Main body of a hand-guided vacuum lifter, 300 x 350; 100 a year. Datum: centre of the top face, x right, y rear, depth down, mm.
1. Below, flush: valve plate 291.6 x 341.6 x 10, R6, sealing a chamber at -75 kPa on a 2.5 cord. M4 at (±37.5, ±112.5; ±165), (±140; ±50, ±150).
2. Three 9.95 ejector cartridges, y 17, 39, 61, depth 8.5, blowing left. They seal on a wall at x -34; M11 x 1 heads start at x -92. Suction windows: x -43.5, -62, -84. Feed 0.6 MPa. Entry from the left, plugged R1/4.
3. Gasket, 1 thick, and cover, 3 thick, below them. M3 at x -13, -52, -96 (y 28, 72); -30, -74, -124 (6, 50); -87, -52, -13 (-14); -124, -62 (106, 149); (-103, 149).
4. Quiet exhaust, left and rear, past felt 40 x 55 x 5.
5. Ports: feed G1/4 (-78, -5); chamber G1/8 (104, 87), (-50, -45), (58, -68).
6. On top: M4 (±94; -149, -111), (142; ±11.5); M5 (±23.5; ±70); M6 (±60; 122). Lift 270 N by the M5 or M6.

The body has to be a vacuum chamber, a pressure manifold and the lifting frame at once. I mill it from one block of 6061-T6 and anodise it, so no joint lies between the lug's threads and the chamber.

It is 30 thick: a 10 recess for the plate, 16 of chamber and a 4 skin. At -75 kPa the room presses on the 262 x 312 chamber with 6.1 kN, so twelve 12 mm posts carry the plate inside the rim. A 3.2 x 1.9 groove in the ledge takes the seal cord.

The ejector's rooms are pockets 13 deep, milled across the reamed 10 bores and parted by 8 mm walls. Lips 2 wide and 0.2 high round them bite into the gasket. The wall at x -34 is flat for the cartridge seals, with a 4 mm feed hole through it for each. The exhaust duct turns to the rear and leaves by four 11 mm holes. All screw holes are blind, so the chamber stays tight.

The model, in FreeCAD:

```python
"""Body."""

import math
import FreeCAD as App
import Part
from FreeCAD import Vector

# threads: d, pitch, drill
M3, M4, M5, M6 = (3, 0.5, 2.5), (4, 0.7, 3.3), (5, 0.8, 4.2), (6, 1, 5)
M11_FINE = (11, 1, 10)
G18, G14 = (9.728, 0.907, 8.8), (13.157, 1.337, 11.8)  # ISO 228 ports G1/8 and G1/4
DRILL_POINT = 118
EDGE_BREAK = 0.5
PAD_W, PAD_L = 300, 350
PLATE_T = 10
BODY_T, BODY_CORNER = 30, 1.5
SKIN, OUTER_WALL, RIM_W = 4, 4, 19
BOSS_DEPTH = 15.5  # underside of the bosses and of the ejector
INSIDE_R, CHAMBER_R = 6, 8
SEAL_GROOVE_W = 3.2
SEAL_GROOVE_DEPTH = 1.9
SEAL_OFFSET = 3.5
RIM_SCREW_INSET, RIM_PITCH_X, RIM_PITCH_Y, RIM_SCREWS_A_SIDE = 10, 75, 100, 4
POST_D = 12
POSTS = [(0, y) for y in (-137.5, -87.5, -37.5, 137.5)] + [(75, y) for y in (-87.5, -37.5, 37.5, 87.5)] + [(-75, -87.5), (-75, -37.5), (25, 37.5), (-25, 112.5)]
SCREW_BOSS_D, PORT_BOSS_D = 14, 18
FEED_PORT, GAUGE_PORT = (-78, -5), (104, 87)
BLOW_OFF_PORT = (58, -68)
DIAL_PORT = (-50, -45)  # takes the vacuum gauge
# blind holes: thread, tapped depth, drilled depth
PLATE_HOLE, COVER_HOLE = (M4, 8.5, 10.5), (M3, 8, 9.5)
BRACKET_HOLE, VALVE_HOLE = (M4, 9.5, 11.5), (M4, 10.5, 12.5)
LUG_HOLE, HANDLE_HOLE = (M5, 11.5, 13), (M6, 11, 12.6)
EJECTOR_Y, ROW_PITCH, ROW_DEPTH, ROW_BORE = 39, 22, 8.5, 10
SEAT_X, JET_FEED_D = -34, 4  # the wall on which the cartridges seal, and the holes through it
ROOM_W, ROOM_L, ROOM_WALL, ROOM_DEPTH, ROOM_R = 14, 61, 8, 13, 3.5
CHANNEL_W, CHANNEL_DEPTH = 8, 6  # from the feed port to the feed room
PLUG_TAPPED, TAP_OVERRUN = 14, 4
COVER_OUTLINE = [(-130, 0), (-93, 0), (-93, -20), (-7, -20), (-7, 78), (-53, 78), (-53, 155), (-130, 155)]
COVER_EDGE_SCREWS = [(x, -14) for x in (-87, -52, -13)] + [(x, y) for x in (-124, -62) for y in (106, 149)] + [(-103, 149)]
LIP_W, LIP_H, RELIEF_OVERRUN = 2, 0.2, 3  # lips round the rooms squeeze the gasket by a fifth
# nozzles: d, length, mouth, mouth_depth, window, window_at, throat, exit, cone, spigot, nose, nose_l
DRIVE_NOZZLE = (9.95, 4, 4, 5, 0, 0, 1.3, 1.8, 0, 7.95, 4, 6)
FIRST_DIFFUSER = (9.95, 18, 8, 8, 4, 5.5, 2.6, 3.4, 5, 7.95, 5, 5)
SECOND_DIFFUSER = (9.95, 22, 8, 9, 4.5, 6, 4, 5, 10, 7.95, 6.4, 4)
THIRD_DIFFUSER = (9.65, 30, 8, 9, 4.5, 6, 5.5, 7.1, 10.5, 0, 0, 0)
NOZZLES = [DRIVE_NOZZLE, FIRST_DIFFUSER, SECOND_DIFFUSER, THIRD_DIFFUSER]
MUFFLER_LEFT, MUFFLER_RIGHT, MUFFLER_FRONT, MUFFLER_REAR = -120, -68, 78, 145
OUTLET_D, LEFT_OUTLETS_Y, REAR_OUTLETS_X, OUTLET_OVERRUN = 11, (122, 136), (-91, -77), 4
BRACKET_Y = -130
BRACKET_SCREW_X, BRACKET_SCREW_Y = 94, 19
LUG_SCREW_X, LUG_SCREW_Y = 23.5, 70
HANDLE_Y = 122
HANDLE_CENTRES = 120
VALVE_X = 128
VALVE_SCREW_X = 14
VALVE_SCREW_Y = 11.5
POINT_SLOPE = 1 / math.tan(math.radians(DRILL_POINT / 2))
LEDGE_DEPTH = BODY_T - PLATE_T
RECESS_W, RECESS_L = PAD_W - 2 * OUTER_WALL, PAD_L - 2 * OUTER_WALL
CHAMBER_W, CHAMBER_L = PAD_W - 2 * RIM_W, PAD_L - 2 * RIM_W
RIM_X, RIM_Y = PAD_W / 2 - RIM_SCREW_INSET, PAD_L / 2 - RIM_SCREW_INSET
ALONG_RIM = [i - (RIM_SCREWS_A_SIDE - 1) / 2 for i in range(RIM_SCREWS_A_SIDE)]
RIM_SCREWS = [(i * RIM_PITCH_X, -RIM_Y) for i in ALONG_RIM] + [(RIM_X, i * RIM_PITCH_Y) for i in ALONG_RIM]
PLATE_SCREWS = RIM_SCREWS + [(-x, -y) for x, y in RIM_SCREWS]
CORNERS = [(-1, -1), (1, -1), (1, 1), (-1, 1)]
BRACKET_SCREWS = [(i * BRACKET_SCREW_X, BRACKET_Y + j * BRACKET_SCREW_Y) for i, j in CORNERS]
LUG_SCREWS = [(i * LUG_SCREW_X, j * LUG_SCREW_Y) for i, j in CORNERS]
HANDLE_SCREWS = [(i * HANDLE_CENTRES / 2, HANDLE_Y) for i in (-1, 1)]
VALVE_SCREWS = [(VALVE_X + VALVE_SCREW_X, j * VALVE_SCREW_Y) for j in (-1, 1)]
TOP_HOLES = [(BRACKET_HOLE, BRACKET_SCREWS), (VALVE_HOLE, VALVE_SCREWS), (LUG_HOLE, LUG_SCREWS), (HANDLE_HOLE, HANDLE_SCREWS)]
ROWS_Y = [EJECTOR_Y + i * ROW_PITCH for i in (-1, 0, 1)]
FEED_X = SEAT_X + ROOM_WALL + CHANNEL_W / 2
STAGES_X = [SEAT_X - ROOM_W / 2 - i * (ROOM_W + ROOM_WALL) for i in range(len(NOZZLES) - 1)]
WALLS_X = [x + (ROOM_W + ROOM_WALL) / 2 for x in STAGES_X] + [STAGES_X[-1] - (ROOM_W + ROOM_WALL) / 2]
HEAD_WALL_X = WALLS_X[-1] - ROOM_WALL / 2
ROOMS = [(FEED_X, CHANNEL_W, 2 * ROW_PITCH + CHANNEL_W), *[(x, ROOM_W, ROOM_L) for x in STAGES_X]]
ACCESS_DEPTH, ROW_BORE_DEPTH, JET_FEED_DEPTH = (x + PAD_W / 2 for x in (HEAD_WALL_X, STAGES_X[0], FEED_X))
SCREW_COLUMNS = [max(x for x, y in COVER_EDGE_SCREWS), *WALLS_X, min(x for x, y in COVER_EDGE_SCREWS)]
COVER_SCREWS = [(x, EJECTOR_Y + (j - i % 2 - 0.5) * ROW_PITCH) for i, x in enumerate(SCREW_COLUMNS) for j in (0, 2)] + COVER_EDGE_SCREWS
OUTLETS = [((-PAD_W / 2, y), (-1, 0), MUFFLER_LEFT + PAD_W / 2) for y in LEFT_OUTLETS_Y] + [((x, PAD_L / 2), (0, 1), PAD_L / 2 - MUFFLER_REAR) for x in REAR_OUTLETS_X]  # mouth, way out, wall
RELIEF_DEPTH = BOSS_DEPTH - LIP_H


def rounded(corners):
    """The face of a right-angled outline, from the place and radius (x, y, r) of each corner."""
    bends = []
    for i, (x, y, r) in enumerate(corners):
        corner = Vector(x, y, 0)
        before, after = corners[i - 1], corners[(i + 1) % len(corners)]
        back = (Vector(before[0], before[1], 0) - corner).normalize()
        ahead = (Vector(after[0], after[1], 0) - corner).normalize()
        middle = corner + (back + ahead) * (r * (1 - math.sqrt(0.5)))
        bends.append((corner + back * r, middle, corner + ahead * r))
    edges = []
    for (start, middle, end), following in zip(bends, bends[1:] + bends[:1]):
        if not start.isEqual(end, 1e-6):
            edges.append(Part.Arc(start, middle, end).toShape())
        if not end.isEqual(following[0], 1e-6):
            edges.append(Part.LineSegment(end, following[0]).toShape())
    return Part.Face(Part.Wire(edges))


def rectangle(width, length, r, x=0, y=0):
    """A rounded rectangle about (x, y)."""
    return rounded([(x + i * width / 2, y + j * length / 2, r) for i, j in CORNERS])


def raised(outline, depth, height):
    """The outline, extruded upwards from a depth below the top."""
    return outline.translated(Vector(0, 0, -depth)).extrude(Vector(0, 0, height))


def pillars(places, d):
    """Round pillars from the ledge to the top."""
    return [Part.makeCylinder(d / 2, LEDGE_DEPTH, Vector(x, y, -LEDGE_DEPTH)) for x, y in places]


def port_at(position, outward):
    """The place of a port, with z pointing out of it."""
    return App.Placement(Vector(*position), App.Rotation(Vector(0, 0, 1), Vector(*outward)))


def tapped(blind, position, outward=(0, 0, 1)):
    """A blind tapped hole, with the point of its drill."""
    (d, pitch, drill), tapped_depth, drilled_depth = blind
    section = [
        (0, 0),
        (d / 2, 0),
        (d / 2, -tapped_depth),
        (drill / 2, -tapped_depth),
        (drill / 2, -drilled_depth),
        (0, -drilled_depth - drill / 2 * POINT_SLOPE),
        (0, 0),
    ]
    face = Part.Face(Part.makePolygon([Vector(r, 0, z) for r, z in section]))
    hole = face.revolve(Vector(0, 0, 0), Vector(0, 0, 1), 360)
    return hole.transformed(port_at(position, outward).toMatrix())


def ceiling_outline():
    """The chamber's upper part, round the ejector and the bosses at the front wall."""
    x, y, r = CHAMBER_W / 2, CHAMBER_L / 2, SCREW_BOSS_D / 2
    corners = [(-x, -y, CHAMBER_R)]
    for screw_x, screw_y in BRACKET_SCREWS[:2]:
        left, right, end = screw_x - r, screw_x + r, screw_y + r
        corners += [(left, -y, INSIDE_R), (left, end, r), (right, end, r), (right, -y, INSIDE_R)]
    corners += [(x, -y, CHAMBER_R), (x, y, CHAMBER_R)]
    rib = COVER_OUTLINE[5:0:-1]
    rib = [(rib[0][0], y), *rib, (-x, rib[-1][1])]
    return rounded(corners + [(rib_x, rib_y, INSIDE_R) for rib_x, rib_y in rib])


def seal_outline(grow=0):
    """The middle line of the rim seal, or a line beside it."""
    offset = SEAL_OFFSET + grow
    return rectangle(CHAMBER_W + 2 * offset, CHAMBER_L + 2 * offset, CHAMBER_R + offset)


def channel_outline(grow=0):
    """The way from the feed port to the feed room, or a line beside it."""
    (x, y), r = FEED_PORT, CHANNEL_W / 2 + grow
    return rounded([
        (x - r, y - r, r),
        (FEED_X + r, y - r, r),
        (FEED_X + r, ROWS_Y[0] + r, r),
        (FEED_X - r, ROWS_Y[0] + r, r),
        (FEED_X - r, y + r, 0),
        (x - r, y + r, r),
    ])


def muffler_outline(grow=0):
    """The duct behind the cartridges and the lined room that it opens into, or a line beside them."""
    left, neck, right = MUFFLER_LEFT - grow, HEAD_WALL_X + grow, MUFFLER_RIGHT + grow
    start, front, rear = EJECTOR_Y - ROOM_L / 2 - grow, MUFFLER_FRONT - grow, MUFFLER_REAR + grow
    r = ROOM_R + grow
    return rounded([
        (left, start, r),
        (neck, start, r),
        (neck, front, INSIDE_R - grow),
        (right, front, r),
        (right, rear, r),
        (left, rear, r),
    ])


def relief_outline():
    """The rib's face, with an overrun that ends at the chamber's walls."""
    ways_out = [(-1, -1), (-1, -1), (-1, -1), (1, -1), (1, 1), (1, 1), (1, 1), (-1, 1)]
    corners = []
    for (x, y), (i, j) in zip(COVER_OUTLINE, ways_out):
        corners.append((max(x + i * RELIEF_OVERRUN, -CHAMBER_W / 2), min(y + j * RELIEF_OVERRUN, CHAMBER_L / 2), CHAMBER_R))
    return rounded(corners)


body = raised(rectangle(PAD_W, PAD_L, BODY_CORNER), BODY_T, BODY_T)
body = body.makeChamfer(EDGE_BREAK, [e for e in body.Edges if e.BoundBox.ZLength < 0.01])

# recess for the valve plate, chamber and seal groove
body = body.cut(raised(rectangle(RECESS_W, RECESS_L, INSIDE_R), BODY_T, PLATE_T))
recess_edges = []
for e in body.Edges:
    c = e.CenterOfMass
    if c.z < -BODY_T + 0.01 and abs(c.x) < RECESS_W / 2 + 0.01 and abs(c.y) < RECESS_L / 2 + 0.01:
        recess_edges.append(e)
body = body.makeChamfer(EDGE_BREAK, recess_edges)

posts = pillars(POSTS, POST_D)
bosses = pillars(BRACKET_SCREWS[2:] + LUG_SCREWS[:3] + HANDLE_SCREWS[1:], SCREW_BOSS_D)
bosses += pillars([GAUGE_PORT, DIAL_PORT, BLOW_OFF_PORT], PORT_BOSS_D)
chamber = raised(rectangle(CHAMBER_W, CHAMBER_L, CHAMBER_R), LEDGE_DEPTH, LEDGE_DEPTH - BOSS_DEPTH)
body = body.cut(chamber.cut(posts))
ceiling = raised(ceiling_outline(), BOSS_DEPTH, BOSS_DEPTH - SKIN)
body = body.cut(ceiling.cut(posts + bosses))

groove = raised(seal_outline(SEAL_GROOVE_W / 2), LEDGE_DEPTH, SEAL_GROOVE_DEPTH)
groove = groove.cut(raised(seal_outline(-SEAL_GROOVE_W / 2), LEDGE_DEPTH, SEAL_GROOVE_DEPTH))
body = body.cut(groove).removeSplitter()

# ejector: sealing lips, feed room, three stages, muffler and feed channel
lips = [raised(channel_outline(LIP_W), BOSS_DEPTH, LIP_H), raised(muffler_outline(LIP_W), BOSS_DEPTH, LIP_H)]
lips += pillars([FEED_PORT], G14[0] + 2 * LIP_W)
for x, width, length in ROOMS:
    lip = rectangle(width + 2 * LIP_W, length + 2 * LIP_W, ROOM_R + LIP_W, x, EJECTOR_Y)
    lips.append(raised(lip, BOSS_DEPTH, LIP_H))
relief = raised(relief_outline(), BOSS_DEPTH, LIP_H)
for lip in lips:
    relief = relief.cut(lip)
body = body.cut(relief)

rooms = [raised(rectangle(width, length, ROOM_R, x, EJECTOR_Y), BOSS_DEPTH, ROOM_DEPTH) for x, width, length in ROOMS]
rooms.append(raised(muffler_outline(), BOSS_DEPTH, ROOM_DEPTH))
body = body.cut(rooms)
body = body.cut(raised(channel_outline(), BOSS_DEPTH, CHANNEL_DEPTH)).removeSplitter()

# for each cartridge: plugged way in, thread, reamed bore and feed hole; then the muffler's outlets
for y in ROWS_Y:
    mouth = (-PAD_W / 2, y, -ROW_DEPTH)
    body = body.cut(tapped((G14, PLUG_TAPPED, ACCESS_DEPTH), mouth, (-1, 0, 0)))
    for d, depth in (
        (M11_FINE[0], ACCESS_DEPTH + ROOM_WALL + TAP_OVERRUN),
        (ROW_BORE, ROW_BORE_DEPTH),
        (JET_FEED_D, JET_FEED_DEPTH),
    ):
        body = body.cut(Part.makeCylinder(d / 2, depth, Vector(*mouth), Vector(1, 0, 0)))
for (x, y), way, wall in OUTLETS:
    mouth, inward = Vector(x, y, -ROW_DEPTH), Vector(-way[0], -way[1], 0)
    sink_r = OUTLET_D / 2 + EDGE_BREAK
    body = body.cut(Part.makeCylinder(OUTLET_D / 2, wall + OUTLET_OVERRUN, mouth, inward))
    body = body.cut(Part.makeCone(sink_r, 0, sink_r, mouth, inward))

# ports and blind holes from above
for (x, y), thread in ((FEED_PORT, G14), (GAUGE_PORT, G18), (DIAL_PORT, G18), (BLOW_OFF_PORT, G18)):
    body = body.cut(Part.makeCylinder(thread[0] / 2, BOSS_DEPTH, Vector(x, y, -BOSS_DEPTH)))
for blind, places in TOP_HOLES:
    body = body.cut([tapped(blind, (x, y, 0)) for x, y in places])

# blind holes from below
for blind, places, depth in ((PLATE_HOLE, PLATE_SCREWS, LEDGE_DEPTH), (COVER_HOLE, COVER_SCREWS, RELIEF_DEPTH)):
    body = body.cut([tapped(blind, (x, y, -depth), (0, 0, -1)) for x, y in places])

result = body.removeSplitter()
Part.show(result)
```
